Between the body of a small off-road toy car and the top of each live axle runs one arm, which holds the axle sideways and upright, yet lets it swing from 5 degrees down to 11 up and twist 14 degrees each way. With the middle of the body pivot as datum, x toward the axle and y along the pivot, it turns on a 3 mm steel pin in a slot 9.5 mm wide; at x = 64.1 it enters a two-part round socket of 8.24 mm through a 5 mm slot, and at full twist it must rest on one of two ribs, whose tops lie at x = 51, 8.4 mm below the centreline, from y = ±16 to ±30.6. It carries about 3 N sideways, 12 N at a stop and unmeasured knocks in dusty use, and 400,000 are needed a year.

Swing needs a hinge and twist needs a ball, so the arm has a 9.1 mm long hub with a 3.1 mm bore at one end and an 8 mm ball at the other. The neck behind the ball may be only about 3 mm wide if it is to move in the 5 mm slot. That decides for glass-filled nylon, moulded and gated at the ball so that no weld line crosses the neck.

The arm is 6 mm high and 9 mm wide at the hub. Pockets from both faces leave 3 mm legs and a 1.6 mm web, which carries side load from leg to leg without thick plastic.

A cross bar, 3.6 mm wide and reaching 23 mm to each side, lands on the ribs. With 12 N at its tip the root sees 12 x 19.6 / 21.6 = 11 MPa, which leaves a reserve for knocks. A hole through the ball keeps its wall near 2.5 mm. Where the bar crosses, though, the arm is solid, 6 mm high and 6.7 mm wide, and may hold a void. One 2 mm high at mid-height would take (2 / 6)³ = 4% of the bar's bending strength, which the reserve covers.

The model, in FreeCAD:

```python
"""Upper arm."""

import math
import FreeCAD as App
import Part
from FreeCAD import Vector

WALL = 1.6
DRAFT = 1
PLAY = 0.1
WHEELBASE = 222
WHEEL_R = 39
ARM_BALL = (11, 18)
PIVOT_X = 37
PIVOT_Z = 69
PIVOT_PIN_D = 3
ARM_BALL_D, ARM_H, ARM_HALF_W, ARM_LEG, ARM_HUB_D = 8, 6, 4.5, 3, 6.8
STOP_BAR_X = 12.5
STOP_BAR_Y = 23
STOP_BAR_W = 3.6
PIVOT = WHEELBASE / 2 - PIVOT_X, PIVOT_Z - WHEEL_R  # seen from the axle
ARM_L = math.dist(ARM_BALL, PIVOT)


def shape(points, z, r=0, inset=0):
    """A wire at z through convex, counterclockwise points, with corners rounded by r, then moved inwards by inset."""
    points = [Vector(x, y, z) for x, y in points]
    up = Vector(0, 0, 1)
    corners = []
    for before, here, after in zip(points[-1:] + points[:-1], points, points[1:] + points[:1]):
        u = (here - before).normalize()
        v = (after - here).normalize()
        inwards = (v - u) * (1 / u.cross(v).z)
        if r:
            centre = here + inwards * r
            normals = u.cross(up), (u + v).cross(up).normalize(), v.cross(up)
            corners.append([centre + n * (r - inset) for n in normals])
        else:
            corners.append([here + inwards * inset])
    if not r:
        return Part.makePolygon([c[0] for c in corners + corners[:1]])
    edges = []
    for corner, following in zip(corners, corners[1:] + corners[:1]):
        edges.append(Part.Arc(*corner).toShape())
        edges.append(Part.makeLine(corner[-1], following[0]))
    return Part.Wire(edges)


def plate(x0, x1, y0, y1):
    return [(x0, y0), (x1, y0), (x1, y1), (x0, y1)]


def drafted(outline, z0, z1, r=0, draft=DRAFT):
    """The outline at z0, extruded to z1 and narrowing on its way."""
    inset = abs(z1 - z0) * math.tan(math.radians(draft))
    return Part.makeLoft([shape(outline, z0, r), shape(outline, z1, r, inset)], True, True)


def barrel(outline, z0, parting, z1, r=0):
    """Drafted both ways from the parting."""
    return drafted(outline, parting, z0, r).fuse(drafted(outline, parting, z1, r)).removeSplitter()


def turned(*profile):
    """A profile of (r, z) revolved about z."""
    wire = Part.makePolygon([Vector(r, 0, z) for r, z in (*profile, profile[0])])
    return Part.Face(wire).revolve(Vector(0, 0, 0), Vector(0, 0, 1), 360)


def bar(*stations):
    """A bar through stations (x, width, thickness, z), drafted from its middle."""
    def section(x, w, t, z):
        lean = t / 2 * math.tan(math.radians(6))
        points = [(w / 2, z), (w / 2 - lean, z + t / 2), (lean - w / 2, z + t / 2), (-w / 2, z), (lean - w / 2, z - t / 2), (w / 2 - lean, z - t / 2)]
        return Part.makePolygon([Vector(x, *p) for p in points + points[:1]])
    return Part.makeLoft([section(*s) for s in stations], True, True)


fork, tip, inner, bore = ARM_L * 0.4, ARM_L - 9, ARM_HALF_W - ARM_LEG, (PIVOT_PIN_D + PLAY) / 2
end = ARM_HALF_W + 0.05

arm = barrel([(0, -ARM_HALF_W), (fork, -ARM_HALF_W), (tip, -3.2), (tip + 3, -1.2), (tip + 3, 1.2), (tip, 3.2), (fork, ARM_HALF_W), (0, ARM_HALF_W)], -ARM_H / 2, 0, ARM_H / 2)
for way in (1, -1):  # pockets leave a web, which carries the axle's side load from leg to leg
    arm = arm.cut(drafted(plate(ARM_HUB_D / 2 + 1, fork - 1, -inner, inner), way * ARM_H / 2, way * WALL / 2, 0.6))
    arm = arm.cut(drafted([(fork + 2, -inner), (tip - 1, -0.7), (tip - 1, 0.7), (fork + 2, inner)], way * ARM_H / 2, way * WALL / 2, 0.4))

stop_x = ARM_L - STOP_BAR_X
arm = arm.fuse(barrel(plate(stop_x - STOP_BAR_W / 2, stop_x + STOP_BAR_W / 2, -STOP_BAR_Y, STOP_BAR_Y), -ARM_H / 2, 0, ARM_H / 2, 1)).removeSplitter()

arm = arm.fuse(Part.makeCylinder(ARM_HUB_D / 2, 2 * end, Vector(0, -end, 0), Vector(0, 1, 0))).removeSplitter()
pin_hole = turned((0, -end), (bore + 0.3, -end), (bore, 0.3 - end), (bore, end - 0.3), (bore + 0.3, end), (0, end))
arm = arm.cut(pin_hole.rotated(Vector(0, 0, 0), Vector(1, 0, 0), 90))

arm = arm.fuse(bar((tip + 1, 3.2, ARM_H - 1, 0), (ARM_L - 2, 3.1, ARM_H - 1, 0))).removeSplitter()
arm = arm.fuse(Part.makeSphere(ARM_BALL_D / 2, Vector(ARM_L, 0, 0))).removeSplitter()
arm = arm.cut(turned((0, -5), (1.7, -5), (1.5, 0), (1.7, 5), (0, 5)).translated(Vector(ARM_L, 0, 0)))

result = arm
Part.show(result)
```
